- Covers the live contacts of an isolator when its cover is open. A 12 mm finger must stay 5.5 mm away.
- Datum (mm): mounting face z 0; x along the box, y up.
- Contact housing: deck z 18, walls up to z 37 round x 96 to 117.3, y −48.5 to 31.1 and round x 121.7 to 146.3, y ±48.5; screws at (104, −56), (104, 38.5), (152.5, ±30).
- Forks 12 wide, tips z 79.4: poles at y −40, −20, 0 and 20, each at x 105 and 134. They need centring.
- Blades 2 thick, prongs 10 wide, reach z 70; they swing about x 168, z 94.
- The blades' hood closes round the shield: inside from x 91.4, y −49.7 to 32.3, down to z 60.
- Four 16 mm² leads leave the x 105 forks toward +y; an earth lead leaves at y 40.
- Breaker row ends at x 72, its window at x 75; the row needs an end stop.
- 500 V, flame-retardant, 20,000 a year.

A flat lid would leave a seam beside live copper, so the shield is a sleeve over the whole housing, held by the four screws. PA6-GF30 V0 insulates and stays stiff in thin walls. Everything opens along z, so it is a straight-pull moulding with about 0.5° in the deep pockets.

The roof's top is at z 87, with a slot 3.6 mm wide for each 2 mm prong and a funnel to 6.4 mm at the mouth. A finger sinks about 1 mm into the funnel and stays over 6 mm from the fork tips. The slots at x 134 are longer toward the row, because the prongs swing that way as they leave.

A collar rises 10 mm above the roof and overlaps the hood while the blades are still near. Inside, each fork has its own cell, with ribs that centre its mouth.

A duct up to z 58 roofs the leads. Beside the breaker window, a wall up to z 74.5 closes the way to them. A short arm at x 72 stops the row.

The model, in CadQuery:

```python
"""Finger shield."""

import cadquery as cq

BACK = 12
WALL = 3
SHELL = 2.5
FLOOR = BACK + WALL
SLOT_Y = 23
MASK_Z = 75
ROW_END = 72  # of eight 18 mm modules; the breaker window in the cover swings 0.7 clear of it
RAIL_Z = 23
PITCH = 20
POLES, EARTH_Y = [-40 + PITCH * k for k in range(4)], 40  # N, L3, L2, L1
SUPPLY_X, LOAD_X = 134, 105
NOSE = (123.7, 144.3, -48.5, 48.5)
DECK = FLOOR + 3
DECK_END = 156.5
PRONG = 10
BLADE_Z = (70, 88, 98.5)
FORK_ROOT = 52
EAR = 10
EAR_TOP = 37
CELL_X, CELL_Y, FORK_GUIDE = 8.1, 8.7, 4.05  # from a fork's middle to its cell's walls, and to the ribs that centre it
LOW, HIGH = NOSE[2], POLES[-1] + CELL_Y + 2.4
BLOCK, SHAFT = (SUPPLY_X - 12.3, SUPPLY_X + 12.3, LOW, NOSE[3]), (92.6, 145, LOW, HIGH)  # round the ears; round the forks
GUARD_X, DUCT_X, DUCT_TOP, SHIELD_TOP, COLLAR_TOP, SLOT = 79.5, 96, 58, 87, 97, 3.6
HOUSING_SCREWS, HOUSING_SEAT = [(104, -56), (104, 38.5), (152.5, -30), (152.5, 30)], DECK + 3.5
CLEAR = 4


def level(x, y, z0, z1):
    return cq.Workplane(cq.Plane((x, y, z0), (1, 0, 0), (0, 0, z1 - z0)))


def pad(x0, x1, y0, y1, z0, z1, draft=0.0, r=0.0):
    """A rectangle at z0, drawn to z1 and narrowing by its draft."""
    plan = level((x0 + x1) / 2, (y0 + y1) / 2, z0, z1).rect(abs(x1 - x0), abs(y1 - y0))
    body = plan.extrude(abs(z1 - z0), taper=draft)
    return body.edges("|Z").fillet(r) if r else body


def prism(x, points, depth):
    """A profile of (y, z) points at x, drawn along +x."""
    return cq.Workplane("YZ", origin=(x, 0, 0)).polyline(points).close().extrude(depth)


def grown(box, by):
    return box[0] - by, box[1] + by, box[2] - by, box[3] + by


def cell(y):
    return max(y - CELL_Y, LOW + 2.2), min(y + CELL_Y, NOSE[3] - 2.2)


def fork_guides(x, y, z0, z1):
    """Two ribs that run from z0 to z1, up or down, and centre a fork's mouth."""
    side = [(FORK_GUIDE, z0), (FORK_GUIDE + 0.15, z0 + 0.8 * (z1 - z0)), (FORK_GUIDE + 1.2, z1)]
    mouth = prism(x - 6, [(y + d, z) for d, z in side] + [(y - d, z) for d, z in side[::-1]], 2.4)
    return pad(x - 5.8, x - 3.8, *cell(y), z0, z1, 0.6).cut(mouth)


SLEEVE = (GUARD_X + 2.4, BLOCK[1] + 0.2, LOW - 0.2, HIGH + 0.2)  # the shield's inside, at its foot
FEED_GATE = (SLEEVE[0], DUCT_X - 2, HIGH - 1, HIGH + 4, DECK, DUCT_TOP - SHELL)
EARTH_GATE = (BLOCK[0] - 4, SUPPLY_X - 4, EARTH_Y - 2.5, BLOCK[3] + 4, DECK, EAR_TOP - 5)
SWING = (BLOCK[0], SUPPLY_X - CELL_X + 1)  # the supply prongs swing through a wall here


def make_shield():
    """A sleeve over the whole housing, so that no seam near copper lies open. It traps leaves and springs, roofs the leads and lets only the blades in."""
    outer, roof = grown(SLEEVE, 2.4), SHIELD_TOP - 3
    (x, y0), (_, y1), _, (_, y2) = HOUSING_SCREWS
    shield = (
        pad(outer[0], BLOCK[1] + 2.4, *outer[2:], DECK, EAR_TOP + SHELL, 0.5)
        .union(pad(*grown(BLOCK, 2.4)[:2], outer[2], BLOCK[3] + 2.4, DECK, EAR_TOP + SHELL, 0.5))
        .union(pad(GUARD_X, DUCT_X + 2.4, *outer[2:], DECK, DUCT_TOP, 0.5))
        .union(pad(*SHAFT, EAR_TOP, COLLAR_TOP, 0.5))
        .union(pad(GUARD_X, GUARD_X + 2.8, *outer[2:], DECK, MASK_Z - 0.5, 0.5))  # the wall beside the breaker slot
        .union(pad(ROW_END, GUARD_X + 1, SLOT_Y, SLOT_Y + 2.2, DECK, RAIL_Z + 22, 0.5))  # end stop for the row of devices
        .union(pad(x - 6, x + 6, y0 - 4.5, y1 + 4.5, DECK, HOUSING_SEAT, r=3))
        .union(pad(SUPPLY_X, DECK_END, -y2 - 5, y2 + 5, DECK, HOUSING_SEAT, r=3))
    )
    screws = cq.Workplane(origin=(0, 0, DECK)).pushPoints(HOUSING_SCREWS).circle(CLEAR / 2).extrude(HOUSING_SEAT - DECK)
    shield = shield.cut(screws)
    for room in (SLEEVE, grown(BLOCK, 0.2)):
        shield = shield.cut(pad(*room, DECK, EAR_TOP + 0.15, 0.5))
    for room in ((SLEEVE[0], DUCT_X, *SLEEVE[2:], DECK, DUCT_TOP - SHELL), FEED_GATE, EARTH_GATE):
        shield = shield.cut(pad(*room, 0.5))
    shield = shield.cut(pad(*grown(SHAFT, -2.4), COLLAR_TOP, SHIELD_TOP, 0.5))
    for y in POLES:
        for x0, x1 in ((DUCT_X - 1, LOAD_X + CELL_X), (LOAD_X + EAR + 0.4, SUPPLY_X - EAR - 0.8), (SUPPLY_X - CELL_X - 0.4, SUPPLY_X + CELL_X)):
            shield = shield.cut(pad(x0, x1, *cell(y), EAR_TOP, roof, 0.5))
        funnel = [(SLOT / 2, roof), (SLOT / 2, SHIELD_TOP - 1.4), (SLOT / 2 + 1.4, SHIELD_TOP)]
        profile = [(y + d, z) for d, z in funnel] + [(y - d, z) for d, z in funnel[::-1]]
        for x, start in ((LOAD_X, DUCT_X - 0.6), (SUPPLY_X, SWING[0])):
            shield = shield.union(fork_guides(x, y, roof, FORK_ROOT + 16))
            shield = shield.cut(prism(start, profile, x + PRONG / 2 + 1 - start))
        shield = shield.cut(pad(*SWING, y - SLOT / 2, y + SLOT / 2, roof, BLADE_Z[0] + 2, 0.6))
    return shield


result = make_shield()
```
